Above a robot's roof a plastic visor of under 1 kg needs a floor that holds it on a central spine and carries a camera holder under its tip; 150 are needed a year. With y from the robot's front, x from its centreline and z from the ground, the spine's ledges lie at z 884 with M4 nuts at x ±75, y 290, 500 and 700, and the visor's inner walls stand at x ±100 from y 300 to 724, lean inward by 1.5 degrees, taper to ±48 at y 25, and take M4 screws at z 896, y 366, 540 and 712 under a ceiling at z 905, from which a bevel cuts the walls' tops down to z 902 at y 357 and z 890 at y 300. The holder hangs on screws at x ±24, y 68 and x ±38, y 240 and props the tip, a 12.35 × 6.5 plug passes at y 41, and a cable bundle in a 22 mm grommet at y 276.

One folded sheet can be both floor and side fixing, so I use 2 mm aluminium 5052, laser cut, folded and powder coated. The plate lies on the spine's ledges and follows the visor's taper to its tip.

Two flanges turn up along the parallel part only, from y 357 to 724, which takes in all three screws of each side. They are folded by 91.5 degrees, which lays them against the leaning walls with almost no gap. Each has three self-clinching M4 nuts, as 2 mm of aluminium is too thin for a lasting thread. M4 nuts of this kind ask for about 6.9 from their middles to an edge, which otherwise bulges as they are pressed in. Flanges that ended level at z 901, to pass under the bevel at their front ends, would leave only 5.2. So they end at about z 902.9, 2 under the ceiling, and their front upper corners are cut to a slope that stays about 1 under the bevel. That leaves 7 above the nuts, and 6.9 from the front ones to the slope.

The plug's diagonal is 14, so its hole is 16. Small notches free the front ends of the folds. The tip reaches far ahead of the spine, and it relies on the camera holder as its prop.

The model, in CadQuery:

```python
"""Underplate."""

import math
import cadquery as cq

WALL = 4
DRAFT = 1.5
VISOR_Z = 881
VISOR_TIP, VISOR_KNEE, VISOR_END_Y = (52, 21), (104, 300), 724
THIN = 2
SPINE_HALF = 62
UNDER_Z = VISOR_Z + 3
CLEAR = {3: 3.4, 4: 4.5, 5: 5.5, 6: 6.6, 8: 9}
NUT_HOLE = {3: 4.2, 4: 5.4, 5: 6.4, 6: 8.7}  # for self-clinching nuts
LEAN = math.radians(DRAFT)


def paired(half):
    """An outline that is symmetric about x = 0, from one half."""
    return [*half, *[(-x, v) for x, v in half[::-1]]]


def visor_side(z, inset=0):
    """The x of the visor's slanted side at the height z, or of a plane that lies inset within it."""
    return VISOR_KNEE[0] - inset / math.cos(LEAN) - (z - VISOR_Z) * math.tan(LEAN)


VISOR_SCREWS = [(y, 0) for y in (366, 540, 712)]
UNDER_SCREWS = paired([(SPINE_HALF + 13, y) for y in (290, 500, 700)])
USB_HOLE = 16
FIN_HALF = 44
FIN_END_Y = 250
FIN_SCREWS = paired([(24, 68), (FIN_HALF - 6, FIN_END_Y - 10)])
CABLE_HOLE = 22
FIN_WAY, SPINE_WAY = (0, 41), (0, 276)

(tip_x, tip_y), (knee_x, knee_y) = VISOR_TIP, VISOR_KNEE
hinge_z = UNDER_Z + 2 * THIN
edge, start = visor_side(hinge_z, WALL + 2 * THIN + 0.05), 357


def bend(radius, angle, leg=0):
    """A point of the flange's section: around the hinge, then along the leg."""
    a = math.radians(angle)
    return (
        edge + radius * math.cos(a) - leg * math.sin(a),
        hinge_z + radius * math.sin(a) + leg * math.cos(a),
    )


plate = (
    cq.Workplane("XY", origin=(0, 0, UNDER_Z))
    .polyline(paired([
        (tip_x - 4.5, tip_y + 5),
        (knee_x - 5, knee_y),
        (knee_x - 5, 340),
        (edge - 3, 340),
        (edge - 3, start),
        (edge, start),
        (edge, VISOR_END_Y),
    ]))
    .close()
    .extrude(THIN)
    .faces(">Z")
    .workplane(origin=(0, 0, 0))
    .pushPoints(UNDER_SCREWS + FIN_SCREWS)
    .hole(CLEAR[4])
    .pushPoints([FIN_WAY])
    .hole(USB_HOLE)
    .pushPoints([SPINE_WAY])
    .hole(CABLE_HOLE)
)

middle = (DRAFT - 90) / 2
flange = (
    cq.Workplane("XZ", origin=(0, VISOR_END_Y, 0))
    .moveTo(*bend(2 * THIN, -90))
    .threePointArc(bend(2 * THIN, middle), bend(2 * THIN, DRAFT))
    .lineTo(*bend(2 * THIN, DRAFT, 14.8))  # leaves the nuts 7 to the upper edge
    .lineTo(*bend(THIN, DRAFT, 14.8))
    .lineTo(*bend(THIN, DRAFT))
    .threePointArc(bend(THIN, middle), bend(THIN, -90))
    .close()
    .extrude(VISOR_END_Y - start)
)

# the flanges' front corners slope under the visor's bevel
bevel = (
    cq.Workplane("YZ")
    .polyline([(start - 9, UNDER_Z + 15.2), (start + 9, UNDER_Z + 19), (start - 9, UNDER_Z + 19)])
    .close()
    .extrude(knee_x)
)

nut_holes = (
    cq.Workplane(cq.Plane(
        origin=(visor_side(896), 0, 896),
        xDir=(0, 1, 0),
        normal=(math.cos(LEAN), 0, math.sin(LEAN)),
    ))
    .pushPoints(VISOR_SCREWS)
    .circle(NUT_HOLE[4] / 2)
    .extrude(-8)
)

flange = flange.cut(bevel).cut(nut_holes)

result = plate.union(flange).union(flange.mirror("YZ"))
```
